Batteries slide out through the side wall of a small factory vehicle. Its door drops outward and must bear a hand leaning 200 N on its open rim. 300 a year.

Datum: the middle of the opening's lower edge, on the 1.5 mm wall's outer face.

- Opening: 269 mm wide, 206.5 mm high. Jambs behind it face each other 269.8 mm apart.
- Each jamb takes two 5 mm pins: a hinge pin 10 mm in and 12 mm up, and a second 23.5 mm in and 75.6 mm up, to limit the swing.
- A rail crosses behind, 27.5 to 52.5 mm in, its top 5 mm up.
- The batteries, 195 mm wide, leave at 8 mm up. The open door's middle must lie lower.
- A bought flush latch, body 111.4 x 29.4 mm with round ends, sits 160 mm up and reaches 22 mm behind the door's face.
- Outer face flush with the wall; indoor use.

A 1.5 mm DC01 sheet, laser-cut, folded and powder-coated, gives a flush face of 266 x 203 mm. The top is flanged 16 mm and the sides 18 mm for stiffness.

Each side flange widens into a quadrant with a 5.6 mm slot at 65 mm radius round the hinge. It runs on the second pin, and the slot's ends stop the door shut and open, so no loose stays are needed. With 200 N on the rim each pin takes 200 x 193 / 65 / 2 = 297 N, or 40 MPa of bearing pressure. The slot has 8.2 mm of sheet on either side.

The door opens to 97 degrees. At 90 the latch would stand about 24 mm up, in the batteries' way; at 97 it lies near 6 mm.

The lower edge starts 2 mm above the opening's, because it dips 1.3 mm as it turns past the wall. The quadrants pass 3 mm over the rail.

The model, in CadQuery:

```python
"""Door. The origin is the middle of its own lower edge, on the outer face, 2 above the brief's datum; y runs inward and z up.
DOOR_SILL and LATCH_Z are heights above the ground."""

import math
import cadquery as cq

EDGE_BREAK = 0.3  # on the door's cut edges; its blank is brushed on both sides
SKIN = 1.5
DOOR_W = 266
DOOR_SILL = 195
DOOR_H = 203
DOOR_FLANGE, PIVOT_IN, PIVOT_UP, PIVOT_D = 18, 10, 10, 5
DOOR_HEAD = 16
DOOR_SWING = 97  # the latch then lies below the batteries' way out, and the door's face is still clear of the sill
STAY_R, STAY_RIM, STAY_SLOT, STAY_HEEL = 65, 11, 5.6, 6  # a slotted quadrant on each side; 200 N on the open door's rim put 300 N on each stay's pin
STAY_LEAN, STAY_HAUNCH = 12, 140  # the pin stands in a web of the jamb, so that the slot leaves the door's flange whole
PIVOT_HOLE = 5.3
LATCH_Z = 353
LATCH_CUT = (112, 30)
SIDES = (-1, 1)


def flange(plane, length, height, t):
    """A square bend of inner radius t and its flange. The plane's origin is the outer corner; the sheet runs out into it
    along x and is folded up along y."""
    bend, c = 2 * t, math.sqrt(0.5)
    return (
        cq.Workplane(plane)
        .moveTo(-bend, 0)
        .threePointArc((-bend + bend * c, bend - bend * c), (0, bend))
        .lineTo(0, height)
        .lineTo(-t, height)
        .lineTo(-t, bend)
        .threePointArc((-bend + t * c, bend - t * c), (-bend, t))
        .close()
        .extrude(length)
    )


def about_pivot(r, angle):
    """A point of the door's side, so far from the pivot and so many degrees inward from upright."""
    a = math.radians(angle)
    return (PIVOT_IN + r * math.sin(a), PIVOT_UP + r * math.cos(a))


def stay_outline(side):
    """The quadrant that widens a side flange. Shut, its heel lies over the mid rail and its tip hangs behind it."""
    outer, inner, end = STAY_R + STAY_RIM, STAY_R - STAY_RIM, STAY_LEAN + DOOR_SWING
    tip = about_pivot(inner, end)
    return (
        side.moveTo(*about_pivot(outer, end / 2))
        .threePointArc(about_pivot(outer, 90), about_pivot(outer, end))
        .tangentArcPoint(tip, relative=False)
        .lineTo(tip[0], STAY_HEEL)
        .lineTo(DOOR_FLANGE, STAY_HEEL)
        .lineTo(DOOR_FLANGE, STAY_HAUNCH)
        .close()
    )


def stay_slot(side):
    """Its ends meet the pin in the jamb when the door is shut and when it is fully open."""
    play = math.degrees((STAY_SLOT - PIVOT_D) / 2 / STAY_R)
    outer, inner = STAY_R + STAY_SLOT / 2, STAY_R - STAY_SLOT / 2
    start, middle, end = [STAY_LEAN + angle for angle in (play, DOOR_SWING / 2, DOOR_SWING - play)]
    return (
        side.moveTo(*about_pivot(outer, start))
        .threePointArc(about_pivot(outer, middle), about_pivot(outer, end))
        .tangentArcPoint(about_pivot(inner, end), relative=False)
        .threePointArc(about_pivot(inner, middle), about_pivot(inner, start))
        .tangentArcPoint(about_pivot(outer, start), relative=False)
        .close()
    )


x, bend = DOOR_W / 2, 2 * SKIN

door = cq.Workplane("XY").box(DOOR_W - 2 * bend, SKIN, DOOR_H - bend, centered=(True, False, False))
door = door.cut(cq.Workplane("XZ", origin=(0, 0, LATCH_Z - DOOR_SILL)).slot2D(*LATCH_CUT).extrude(-SKIN))

head = cq.Plane(origin=(x - bend, 0, DOOR_H), xDir=(0, 0, 1), normal=(-1, 0, 0))
door = door.union(flange(head, DOOR_W - 2 * bend, DOOR_HEAD, SKIN))

for s in SIDES:
    corner = cq.Plane(origin=(s * x, 0, 0), xDir=(s, 0, 0), normal=(0, 0, s))
    door = door.union(flange(corner, s * (DOOR_H - bend), DOOR_FLANGE, SKIN))
    side = cq.Workplane("YZ", origin=(s * x, 0, 0))
    door = door.union(stay_outline(side).extrude(-s * SKIN))
    side = cq.Workplane("YZ", origin=(s * x, 0, 0))
    door = door.cut(stay_slot(side).extrude(-s * SKIN))
    pivot = cq.Workplane("YZ", origin=(s * x, PIVOT_IN, PIVOT_UP))
    door = door.cut(pivot.circle(PIVOT_HOLE / 2).extrude(-s * SKIN))


def is_cut_edge(edge):
    """The long edges of the flanges, the stays, the latch's opening and the sill, but not the bends' tangent lines."""
    c = edge.Center()
    on_flange = c.y > 2 * bend
    on_skin = abs(c.x) < x / 2 and c.z < DOOR_H - 2 * bend
    return edge.Length() > DOOR_FLANGE and not edge.IsClosed() and (on_flange or on_skin)


result = door.edges().filter(is_cut_edge).chamfer(EDGE_BREAK)
```
